Please design the fixed jaw of a locking clamp for tack welding; 12,000 a year. The origin is the main pivot, x runs toward the handle's tail and y toward its back.

The jaw meets its partner at (-105, -28), 21 mm to each side of the middle plane, on faces sloping 25 degrees. Each side takes 500 N square to the face. A 20 mm torch nozzle must pass between the two, and sheet must reach 45 mm in behind the tips.

It is held in a sheet-steel channel, 9.88 mm wide inside after coating, that starts at x = -26.3. Two 6 mm rivets pass through at (-15, 24.5) and (15.5, 21). The channel's back is half round inside, radius 5, about a line from (-26.3, 31.6) that falls 0.105 per mm. The partner's hub turns below, reaching up to y = 9.6.

Spatter must knock off, panels must not be marked, and the whole tool is held overhead.

Spatter, soft panels and weight point to aluminium: A356, gravity die cast and heat treated to T6. The die opens along the fingers, with 1.5 degrees of draft.

The body is a fork with a 27 mm slot that narrows to about 24 mm at the back, so the nozzle passes. The slot ends about 53 mm behind the tips. Each arm turns down into a finger that tapers from about 8 mm to 4 mm at the tip. Shallow pockets flank a rib on the inner face of each arm.

A gusset flares from the fork into the tang. The tang is faced to 9.7 mm to slide into the channel and drilled 6 mm for its rivets. The facing ends in a step at x = -26.8, up to 1.7 mm high, and its inner corner is drawn sharp where the jaw bends. The cutter must leave a 0.4 mm radius there, which ends short of the channel. A half-round crown of radius 4.5 deepens it under the channel's back.

I estimate about 120 MPa at full load, and up to 165 MPa at the pockets' ends, against a yield near 185 MPa. That needs a test, and the T6 must be ordered.

CAD program (CadQuery, mm):

```python
"""Fixed jaw."""

import math

import cadquery as cq

JAW_RIVETS = [(-15, 24.5), (15.5, 21)]
TANG = 9.7
JAW_RIVET = 6
DRAFT = 1.5
FORK_SIDE = [(-106.7, -28.7, 1.6), (-102.8, -26.9, 1.6), (-101.5, 15.8, 3), (-54, 21.8, 50), (-36, 20, 15), (-27.6, 13, 0),
             (-27, 33.5, 0), (-64, 32.2, 60), (-110.4, 22.2, 9)]
FORK_PLAN = [(-114, 30.5, 0), (-52, 34, 24), (-32, 17, 25), (-25, 2, 0)]
FORK_SPAN, FORK_SLOT, FORK_ROUND = (36, -28), (-51, 27), 1.5
POCKETS = [[(-99, 16.5, 1.5), (-99, 20.2, 1.5), (-53, 21.3, 1.2), (-53, 24.7, 1.2), (-99, 23.5, 1.5), (-99, 27.2, 1.5), (-53.5, 29.7, 19), (-36.5, 16.5, 1.5)],  # each arm, round its rib
           [(-52, 13, 1.5), (-34.5, 13, 1.5), (-31, 1, 1.5), (-44, 1, 1.5)]]  # beside the gusset
FLOOR, BLEND = [(-102, 17.7, 0), (-64, 22.9, 60), (-44, 22.9, 30), (-27, 20, 0), (-27, 0, 0), (-102, 0, 0)], 1  # of the pockets, and its radius; it leaves the arms 9.7 thick at the throat
GUSSET = [(-51, 21.7, 22, 1.5, 12), (-48, 19.6, 22, 2.2, 13.5), (-44, 16, 22.8, 2.5, 13.5), (-39, 12.4, 23.1, 2.7, 13),  # x; y of its edge and of its root; half its width at each
          (-33, 9.8, 22.5, 3.9, 10.5), (-27.5, 8, 22, 5.2, 6.2), (-20, 6.2, 22, 5.6, 5.9)]
TANG_SIDE = [(-30, 31.5, 0), (-30, 20, 0), (-21, 5.3, 2), (-8, 10, 30), (23, 11.5, 5), (24, 25.8, 0)]  # its top corners stay 0.5 under the line that the channel's back is round about
TANG_PLAN = [(-31, 6.6, 0), (26, 6.6, 0)]
CROWN = [(-8, 0, 0), (3, 4.5, 10), (51, 4.5, 2), (53, 0, 0)]  # half round, along the tang's top: it deepens the tang and stays 0.5 to 1 clear of the handle's back
SHOULDER = -26.8  # the tang is faced behind this


def outline(corners, plane="XY", origin=(0, 0, 0)):
    """A closed wire through corners (x, y, radius)."""
    path = cq.Workplane(plane, origin=origin)
    for i, (x, y, r) in enumerate(corners):
        corner = cq.Vector(x, y)
        back = (cq.Vector(*corners[i - 1][:2]) - corner).normalized()
        ahead = (cq.Vector(*corners[(i + 1) % len(corners)][:2]) - corner).normalized()
        half = back.getAngle(ahead) / 2
        start = corner + back * (r / math.tan(half))
        path = path.lineTo(start.x, start.y) if i else path.moveTo(start.x, start.y)
        if r:
            middle = corner + (back + ahead).normalized() * (r / math.sin(half) - r)
            end = corner + ahead * (r / math.tan(half))
            path = path.threePointArc((middle.x, middle.y), (end.x, end.y))
    return path.close()


def drawn_in(corners, inset):
    """Clockwise corners (x, y, radius), with every side moved in by inset."""
    moved = []
    for i, (x, y, r) in enumerate(corners):
        corner = cq.Vector(x, y)
        a = (corner - cq.Vector(*corners[i - 1][:2])).normalized()
        b = (cq.Vector(*corners[(i + 1) % len(corners)][:2]) - corner).normalized()
        p = corner + (a + b).cross(cq.Vector(0, 0, 1)) * (inset / (1 + a.dot(b)))
        moved.append((p.x, p.y, r + math.copysign(inset, a.cross(b).z) if r else 0))
    return moved


def both_halves(plan):
    return [*plan, *((x, -z, r) for x, z, r in reversed(plan))]


def slab(corners, thickness):
    """A side outline, as thick to each side of the middle plane."""
    return outline(corners).extrude(thickness / 2, both=True)


def draft_inset(y0, y1):
    return abs(y1 - y0) * math.tan(math.radians(DRAFT))


def drafted(plan, y0, y1):
    """A plan (x, z) at y0 that narrows toward y1, along the pull of the die."""
    base = outline(plan, "XZ", (0, y0, 0)).val()
    tip = outline(drawn_in(plan, draft_inset(y0, y1)), "XZ", (0, y1, 0)).val()
    return cq.Workplane(obj=cq.Solid.makeLoft([base, tip], True))


def fork(side, plan, slot, back, front, radius):
    """A jaw's body: its side outline cut to its drafted plan, slotted, and rounded along its flanks."""
    throat, width = slot
    inset = draft_inset(front, back)
    slot_cut = (
        cq.Workplane("XZ", origin=(throat - 50, front, 0))
        .slot2D(100, width)
        .workplane(offset=front - back)
        .slot2D(100 - 2 * inset, width - 2 * inset)
        .loft(ruled=True)
    )
    body = drafted(both_halves(plan), back, front).cut(slot_cut).intersect(slab(side, 80))
    return rim(body).fillet(radius)


def rim(part):
    """The edges between a jaw's side outline and its flanks."""
    upright = part.faces().filter(
        lambda f: abs(f.normalAt().z) < 1e-4 and all(abs(f.normalAt(v.Center()).z) < 1e-4 for v in f.Vertices())
    )
    return upright.edges("not |Z")


def gusset_section(x, edge, root, half, foot):
    """The gusset across at x: its flanks flare out into the fork."""
    flank = [(root, foot), (root, (foot + half) / 2), ((root + edge) / 2, half), (edge, half), (edge, half), (edge, 0)]
    return (
        cq.Workplane("YZ", origin=(x, 0, 0))
        .moveTo(root, foot)
        .bezier(flank)
        .bezier([(y, -z) for y, z in reversed(flank)])
        .lineTo(root + 3, -foot)
        .lineTo(root + 3, foot)
        .close()
        .val()
    )


def fixed_jaw_casting():
    jaw = fork(FORK_SIDE, FORK_PLAN, FORK_SLOT, *FORK_SPAN, FORK_ROUND)
    for plan in POCKETS:
        pocket = slab(FLOOR, 80).intersect(drafted(plan, 10, 30))
        pocket = pocket.edges("not |Z").filter(lambda e: e.Center().y > 17).fillet(BLEND)  # round the floor
        jaw = jaw.cut(pocket).cut(pocket.mirror("XY"))
    jaw = jaw.union(cq.Workplane(obj=cq.Solid.makeLoft([gusset_section(*row) for row in GUSSET])))
    jaw = jaw.union(slab(TANG_SIDE, 20).intersect(drafted(both_halves(TANG_PLAN), 34, 5)))
    (x0, y0, _), (x1, y1, _) = TANG_SIDE[0], TANG_SIDE[-1]
    top = cq.Plane(origin=(x0, y0, 0), xDir=(x1 - x0, y1 - y0, 0), normal=(0, 0, 1))
    return jaw.union(outline(CROWN, top).revolve(360, (0, 0, 0), (1, 0, 0)))


jaw = fixed_jaw_casting()
for side in (1, -1):
    jaw = jaw.cut(cq.Workplane("XY", origin=(SHOULDER + 30, 20, side * (TANG / 2 + 1))).box(60, 40, 2))
jaw = jaw.cut(cq.Workplane("XY").pushPoints(JAW_RIVETS).circle(JAW_RIVET / 2).extrude(50, both=True))

result = jaw
```
